- Keeps spray and sun off the electronics in a drone's nose.
- Datum: the craft's centre at floor level; −y is forward.
- Fixed by four M4 screws from the front at x = ±46, z = 676 and 692, against a face at y = −274.
- Inside: a shelf of modules out to x = ±108. Two radio aerials at x = 66 and 94, y = −245 reach z = 726, and cables arch to about z = 750. Radio must pass.
- A radar, 78 × 66 mm, stands outside in front, from y = −282 to −304, centred at z = 658. It needs a free view.
- Behind: a battery's head, 128 mm wide, reaches forward to y = −190 above z = 763. It is lifted straight up at every change.
- Also behind: the frame, up to z = 737. Its front beam starts at y = −185, and its corners reach forward to y = −203 at x = ±151, where the arms' roots run on outward. On each corner an antenna, 36 mm across, stands at x = ±164, y = −164, up to z = 794.
- Water must be able to drain.
- 300 a year, outdoors for years.

The aerials stand inside, so the cover has to be plastic. ASA keeps its colour and toughness in sunlight without paint.

The shell is 2.5 mm thick and built from flat facets, with two raised cheeks. It is open below, so water drains and cables enter freely. A recess, about 111 mm wide at its floor, sets the front wall back to the screw face, so the radar stands in the recess with nothing before it. At the rear a notch 140 mm wide, ending at y = −196, clears the battery's head by 6 mm at the front and at each side. The cheeks reach back beside it.

Forming a sheet would thin it in that deep recess, just where the four screws clamp. Injection moulding keeps the wall even there, which justifies the mould at this volume. The recess has 3° of draft. Shallow panels, 1 mm deep, break up the chin.

CAD program (CadQuery, mm):

```python
"""Nose cover."""

from itertools import combinations
import cadquery as cq

DECK_TO = 274
COVER_WALL = 2.5
NOSE_SCREWS = [(x, z) for x in (-46, 46) for z in (676, 692)]
CLEAR = {3: 3.4, 4: 4.5, 5: 5.5, 6: 6.6, 8: 9}


def both_sides(half):
    """A whole outline from its right half."""
    return [*half, *[(-x, y) for x, y in reversed(half) if x]]


def faceted(corners, inset=0):
    """The convex body over these corners, with every facet but the underside set in by inset."""
    points, facets = [cq.Vector(*p) for p in corners], {}
    for a, b, c in combinations(points, 3):
        across = (b - a).cross(c - a)
        if across.Length <= 1:
            continue
        for n in (across.normalized(), across.normalized() * -1):
            if all((p - a).dot(n) < 1e-6 for p in points):
                origin = a - n * (inset if n.z > -0.99 else 0)
                facets[tuple(round(v, 4) + 0 for v in n.toTuple())] = cq.Plane(origin, normal=n)
    block = cq.Workplane().box(2000, 2000, 2000)
    for facet in facets.values():
        block = block.cut(cq.Workplane(facet).rect(6000, 6000).extrude(6000))
    return block


def left_and_right(points):
    return [(side * x, y, z) for x, y, z in points for side in (1, -1)]


NOSE = left_and_right([(66, -316, 752), (68, -325, 727), (60, -291, 658), (134, -286, 741), (134, -289, 716), (125, -258, 657), (148, -218, 655), (149, -218, 748),
                       (82, -201, 790), (150, -150, 653), (152, -150, 752), (84, -150, 795)])
NOSE_CHEEK = [(69, -313, 756), (78, -310, 756), (80, -182, 801), (98, -182, 801), (78, -150, 803), (100, -150, 803), (124, -232, 764), (134, -150, 773),
              (50, -300, 735), (115, -260, 720), (46, -150, 765), (120, -150, 730)]
NOSE_RIM = both_sides([(70, -196), (76, -163), (128, -163), (146, -206), (200, -206), (200, 0)])


def nose_body(inset=0):
    """The faceted nose with its two raised cheeks, less the radar's recess."""
    body = faceted(NOSE, inset)
    for side in (1, -1):
        body = body.union(faceted([(side * x, y, z) for x, y, z in NOSE_CHEEK], inset))
    bottom, top = 600, 706 + inset
    opening = cq.Sketch().rect(top - bottom, 2 * (59 + inset)).vertices().fillet(4 + inset)
    recess = (
        cq.Workplane("ZX", origin=(0, -345, (bottom + top) / 2))
        .placeSketch(opening)
        .extrude(345 - (DECK_TO + COVER_WALL - inset), taper=3)
    )
    return body.cut(recess)


def nose_back():
    """What lies behind the nose cover's rim."""
    return cq.Workplane("XY", origin=(0, 0, 500)).polyline(NOSE_RIM).close().extrude(400)


outside, inside, back, sunk = nose_body(), nose_body(COVER_WALL), nose_back(), faceted(NOSE, 1)

# shallow panels in the chin
panel = (
    cq.Sketch()
    .polygon([(664, 82), (698, 82), (698, 116), (664, 112), (664, 82)])  # z, x
    .vertices("<X")
    .fillet(3)
    .reset()
    .vertices(">X")
    .fillet(4)
    .reset()
)
panels = (
    cq.Workplane("ZX", origin=(0, -330, 0))
    .placeSketch(panel)
    .extrude(330 - 250, taper=2)
    .mirror("YZ", union=True)
    .cut(sunk)
)

screws = (
    cq.Workplane("XZ", origin=(0, -DECK_TO, 0))
    .pushPoints(NOSE_SCREWS)
    .circle(CLEAR[4] / 2)
    .extrude(COVER_WALL)
)

cover = outside.cut(inside).cut(back).cut(panels).cut(screws)

result = cover
```
